At the rear of a small radio-controlled loader, each lift arm's link and cylinder work in a 14 mm gap beside the hull, and this plate closes the gap on the outside and holds the outer ends of their two 2.98 mm pins, whose inner ends screw into M3 threads in the hull's 2 mm side. Taking the lower pin as datum, the upper pin is 12 mm behind and 64.5 mm above it, with a 10 mm ring, 1 mm thick, round it on the outside; a 1.5 mm back wall meets the plate along a line that starts 27.5 mm behind and 4 mm below the datum and leans 4 degrees forward, with 8 mm tabs centred 8, 24, 40 and 56 mm up it; and a 1.5 mm fender, its top 32 mm above the datum, butts against the inner face from 30.5 to 18.5 mm ahead. Each pin loads the plate with up to 120 N, the halls are sandy, and 400 are needed a year.

The plate is flat and has to be joined to three other sheets, so it is laser-cut from 1.5 mm mild steel and brazed to them. A 120 N pin load on a 3.03 mm hole is 26 MPa of bearing pressure, so thicker sheet would only add weight.

Four notches in the rear edge, 8.2 mm long and 1.5 mm deep, take the back wall's tabs and locate the plate for brazing. The two pin holes are laser-cut at 2.8 mm and reamed to 3.03 mm after brazing, because heat moves thin sheet. The reamer must stop short of the hull, where it would leave no metal for the pins' M3 threads: these are spotted with a 3 mm drill through each reamed hole, drilled 2.5 mm, and then tapped with a long tap whose shank is thinner than its thread.

Below the lower hole 2.5 mm of metal remains. The cylinder pushes that way, and 120 N over two shear planes of 2.5 × 1.5 mm gives 16 MPa. At the front a narrow nose runs forward to cover the fender's edge, blended with radii of 26 mm below and 17 mm above so that there is no sharp inner corner. There is also a 2 mm hole 5 mm behind the lower pin.

The model, in FreeCAD:

```python
"""Tower plate. x runs rearward and y up; the lower pin, from which the brief measures, is at (80.5, 38)."""

import math
import FreeCAD as App
import Part
from FreeCAD import Vector


def polar(origin, length, angle):
    """The point at that distance and angle from another."""
    return origin[0] + length * math.cos(math.radians(angle)), origin[1] + length * math.sin(math.radians(angle))


SHEET = 1.5
HULL_TOP = 70
TAIL, TAIL_LEAN, TAIL_HEIGHT = (108, 34), 4, 67
TAIL_TOP = polar(TAIL, TAIL_HEIGHT, 90 + TAIL_LEAN)
TOWER_HOLE = (85.5, 38)
BACK_TABS = (8, 24, 40, 56)
BACK_TAB = 8
TOWER_PIVOT = (92.5, 102.5)
RAM_PIVOT = (80.5, 38)
PIN_HOLE = 3.03


def outline(*corners):
    """A closed outline; a corner (x, y, r) is rounded."""
    points = [Vector(c[0], c[1], 0) for c in corners]
    bends = []  # the points where the outline enters, rounds and leaves each corner
    for i, c in enumerate(corners):
        p = points[i]
        if len(c) == 2:
            bends.append([p])
            continue
        r = c[2]
        before = (points[i - 1] - p).normalize()
        after = (points[(i + 1) % len(points)] - p).normalize()
        half = before.getAngle(after) / 2
        start = p + before * (r / math.tan(half))
        middle = p + (before + after).normalize() * (r / math.sin(half) - r)
        end = p + after * (r / math.tan(half))
        bends.append([start, middle, end])
    edges = []
    for bend, following in zip(bends, bends[1:] + bends[:1]):
        if len(bend) == 3:
            edges.append(Part.Arc(*bend).toShape())
        edges.append(Part.LineSegment(bend[-1], following[0]).toShape())
    return Part.Face(Part.Wire(edges))


def holes(points, d):
    return [Part.makeCylinder(d / 2, SHEET + 2, Vector(x, y, -1)) for x, y in points]


plate = outline((73.5, TAIL[1], 2), TAIL, TAIL_TOP, (102.5, 110, 8.5), (80.5, 110, 11), (75, HULL_TOP, 17), (50, HULL_TOP), (50, 68.3), (70, 60, 26)).extrude(Vector(0, 0, SHEET))

cutters = []
for up in BACK_TABS:
    x, y = polar(TAIL, up, 90 + TAIL_LEAN)
    slot = Part.makeBox(2 * SHEET, BACK_TAB + 0.2, SHEET + 2, Vector(-SHEET, -(BACK_TAB + 0.2) / 2, -1))
    slot.Placement = App.Placement(Vector(x, y, 0), App.Rotation(Vector(0, 0, 1), TAIL_LEAN)) * slot.Placement
    cutters.append(slot)
cutters += holes([TOWER_PIVOT, RAM_PIVOT], PIN_HOLE)
cutters += holes([TOWER_HOLE], 2)

result = plate.cut(cutters)
Part.show(result)
```
